This pin anchors the foot of the main lifting cylinder in a demolition robot's fork. One per machine, 60 a year.

Measured from the pin's middle:
- The cylinder's eye is 86 mm wide, with a greased bronze bush for a 40 mm pin, and swings on it.
- The fork has 40 mm H7 bores from 44 to 90 mm on each side.
- The cylinder pushes with up to 165 kN.
- At each end the machine's standard cap must fit. Its slit sleeve reaches 12 mm into the fork's bore and has an inner cone at 7 degrees to the axis, 36.9 mm wide at its mouth. An M20 bolt draws it up the pin until it grips the bore; that stops the pin from turning. The cap stands 1 mm off the fork.
- The pin is put in and drawn out sideways.
- Dust and shocks from a breaker.

Bending sizes the material. Half the load, 82.5 kN, acts 21.5 mm from the middle in the eye and about 59 mm out in the fork if the pressure is even. That gives 3.1 kN m, or 500 MPa in a 40 mm pin. Structural steel would yield, so the pin is quenched and tempered 42CrMo4. It is turned, then induction hardened and ground where the bush runs.

The journal measures 39.92 mm, which lets it slide through the H7 bores. The length is 180 mm, flush with the fork's outer faces.

Each end has a cone at 7 degrees to the axis, 14 mm long, growing from 34.0 to 37.4 mm in diameter. It spreads the cap's sleeve against the fork. A short chamfer leads up to the journal.

The M20 threads are 30 mm deep. The drilled holes end about 52 mm from the middle, so the planes of greatest shear, at 43 to 44 mm, cross solid steel: 82.5 kN / 1,252 mm² = 66 MPa.

The model, in FreeCAD:

```python
"""Cheek pin."""

import math
import FreeCAD as App
import Part
from FreeCAD import Vector

PITCH = {3: 0.5, 4: 0.7, 6: 1.0, 8: 1.25, 10: 1.5, 12: 1.75, 14: 1.5, 16: 2.0, 19: 1.0, 20: 2.5, 22: 1.5, 36: 1.5, 40: 2.0, 41.9: 2.309}
DRILL_POINT = 140
PIN = 40
PIN_PLAY = 0.08
PIN_BOLT = 20
PIN_TAP_DEPTH = 30
SLEEVE_L = 13
SLEEVE_TIP = 1.5
CONE_ANGLE = 7
CONE_L = 14
CAP_GAP = 1
CHEEK_IN = 70
CHEEK_T = 20


def tap_drill(thread):
    return round(thread - PITCH[thread] + 0.01, 1)


def turned(profile):
    """A body of revolution about z from its half section (radius, z)."""
    points = [Vector(x, 0, z) for x, z in profile]
    face = Part.Face(Part.makePolygon(points + points[:1]))
    return face.revolve(Vector(0, 0, 0), Vector(0, 0, 1), 360)


def cone_radius(d, depth):
    """Of a pin's cone, so far from its end."""
    return (d - PIN_PLAY) / 2 - SLEEVE_TIP + (depth + CAP_GAP - SLEEVE_L) * math.tan(math.radians(CONE_ANGLE))


def cone_profile(d):
    """Radius and depth along a pin's end: the cone, and the chamfer up to the journal."""
    r, foot = (d - PIN_PLAY) / 2, cone_radius(d, CONE_L)
    return [(cone_radius(d, 0), 0), (foot, CONE_L), (r, CONE_L + r - foot)]


CHEEK_FACE = CHEEK_IN + CHEEK_T
d = PIN
length = 2 * CHEEK_FACE
thread = PIN_BOLT
depth = PIN_TAP_DEPTH

core, floor = tap_drill(thread) / 2, length / 2 - depth - 2 * PITCH[thread]
end = length / 2
nose = [(x, end - z) for x, z in cone_profile(d)[::-1]]
half = [*nose, (thread / 2, end), (thread / 2, end - depth), (core, end - depth), (core, floor), (0, floor - core / math.tan(math.radians(DRILL_POINT / 2)))]

result = turned(half + [(x, -z) for x, z in half[::-1]])
Part.show(result)
```
